This piece ties a rover's horizontal deck to an upright frame plate, and 16,000 are needed a year. Taking the corner where deck and plate faces meet as datum, one M3 x 6 screw comes through the 3 mm plate 6.5 mm below the corner and another through the 2.5 mm deck 6.5 mm away from it; both are driven from outside, and no spanner reaches the inner side. There is room for 12 mm down the plate and 16 mm along the deck. If the loaded rover is lifted by one corner, a single piece may carry 10 N. It is used indoors.

Since no nut can be held inside the corner, the thread has to be in the piece itself. I choose an angle in 1.6 mm DC01 steel, stamped in a progressive die, then tumbled and zinc plated.

The sheet alone would give an M3 screw about three turns. Each hole is therefore drawn into a collar 1.3 mm high, which makes 2.9 mm of thread, nearly six turns. With the holes 6.5 mm from the corner, the two screw ends pass without touching.

The legs are 8.4 mm wide and end in a full round 10.7 mm from the corner, inside the room given. The inner bend radius is 0.8 mm. At 10 N the bend sees 10 x 6.5 = 65 N mm, or 18 MPa, far below the yield of this steel.

The model, in CadQuery:

```python
"""Bracket. Equal legs from the outside corner, x along the deck and z down the plate, each with a tapped collar."""

import cadquery as cq

M3 = 3
BRACKET_T, BRACKET_W, BRACKET_HOLE_AT, BRACKET_R, BRACKET_COLLAR = 1.6, 8.4, 6.5, 0.8, 1.3

root = BRACKET_R + BRACKET_T
faces = cq.Plane((BRACKET_HOLE_AT, 0, 0), (1, 0, 0), (0, 0, 1)), cq.Plane((0, 0, BRACKET_HOLE_AT), (0, 0, 1), (1, 0, 0))
bracket = (
    cq.Workplane("XZ")
    .center(root, root)
    .circle(root)
    .circle(BRACKET_R)
    .extrude(BRACKET_W / 2, both=True)
    .intersect(cq.Workplane("XY").box(root, BRACKET_W, root, centered=(False, True, False)))
)
for face in faces:
    leg = (
        cq.Workplane(face)
        .circle(BRACKET_W / 2)
        .extrude(BRACKET_T)
        .moveTo(-(BRACKET_HOLE_AT - root) / 2, 0)
        .rect(BRACKET_HOLE_AT - root, BRACKET_W)
        .extrude(BRACKET_T)
        .moveTo(0, 0)
        .circle((M3 + BRACKET_T) / 2)
        .extrude(BRACKET_T + BRACKET_COLLAR)
        .moveTo(0, 0)
        .circle(M3 / 2)
        .cutBlind(BRACKET_T + BRACKET_COLLAR)
    )
    bracket = bracket.union(leg)

result = bracket
```
